Behind the hump that a carriage makes in a steel dust strip, this part pushes the strip back onto its magnets while sliding over it at up to 500 mm/s. Taking the top of the flat strip as datum, the strip is 52 mm wide; the part moves up and down in a pocket 6.4 mm wide under a roof 7.05 mm up, guided by two hanging posts of 2 mm diameter, 54 mm apart, whose heads start 3.5 mm up and keep it from falling out. Two springs 3.2 mm in diameter, 40 mm apart, press with about 1.4 N each when 5.55 mm long below the roof; 2,000 are needed a year.

Acetal slides on steel without grease and without scratching it, and the shape can be moulded complete. It is moulded nose down in the cavity, so no parting line crosses the sliding face.

The bar is 48 mm long and presses across nearly the whole strip. Its nose has a 5 mm radius, so it rides over the strip in both directions without digging in.

It is 6 mm wide and 5.5 mm high, which leaves 1.55 mm to rise before it meets the roof. Thin ears at the top, 1.2 mm thick, slide on the posts with 0.2 mm of play all round. Off the strip, the part drops 0.8 mm onto the post heads.

Two 3.5 mm pockets seat the springs 1.5 mm above the nose, which gives them their fitted length. A long pocket between them keeps the walls near 1.5 mm, so the nose doesn't sink as it cools.

CAD program (CadQuery, mm):

```python
"""Strip presser. z = 0 is the nose that rides on the strip; the ears slide on two posts of the carriage cover."""

import cadquery as cq

DRAFT = 1
PRESSER_L = 48
PRESSER_W = 6
PRESSER_H = 5.5
PRESSER_R = 5
PRESSER_PLAY = 0.2
PRESSER_EAR_T = 1.2
POST_Y = 27
POST_D = 2
SPRING_Y = 20
SPRING_SEAT = 1.5
SPRING_POCKET_D = 3.5

top = cq.Workplane("XY", origin=(0, 0, PRESSER_H))

nose = (
    cq.Workplane("XZ", origin=(0, 0, PRESSER_R))
    .circle(PRESSER_R)
    .extrude(PRESSER_L, both=True)
)
ears = top.slot2D(2 * POST_Y + PRESSER_W, PRESSER_W, 90).extrude(
    -PRESSER_EAR_T, taper=DRAFT
)
pocket = top.placeSketch(
    cq.Sketch()
    .rect(PRESSER_W / 2, 2 * (SPRING_Y - SPRING_POCKET_D))
    .vertices()
    .fillet(1)
).extrude(SPRING_SEAT - PRESSER_H, taper=DRAFT)

result = (
    top.rect(PRESSER_W, PRESSER_L)
    .extrude(-PRESSER_H - 1, taper=DRAFT)
    .intersect(nose)
    .union(ears)
    .pushPoints([(0, -POST_Y), (0, POST_Y)])
    .hole(POST_D + 2 * PRESSER_PLAY)
    .pushPoints([(0, -SPRING_Y), (0, SPRING_Y)])
    .circle(SPRING_POCKET_D / 2)
    .cutBlind(SPRING_SEAT - PRESSER_H)
    .cut(pocket)
)
```
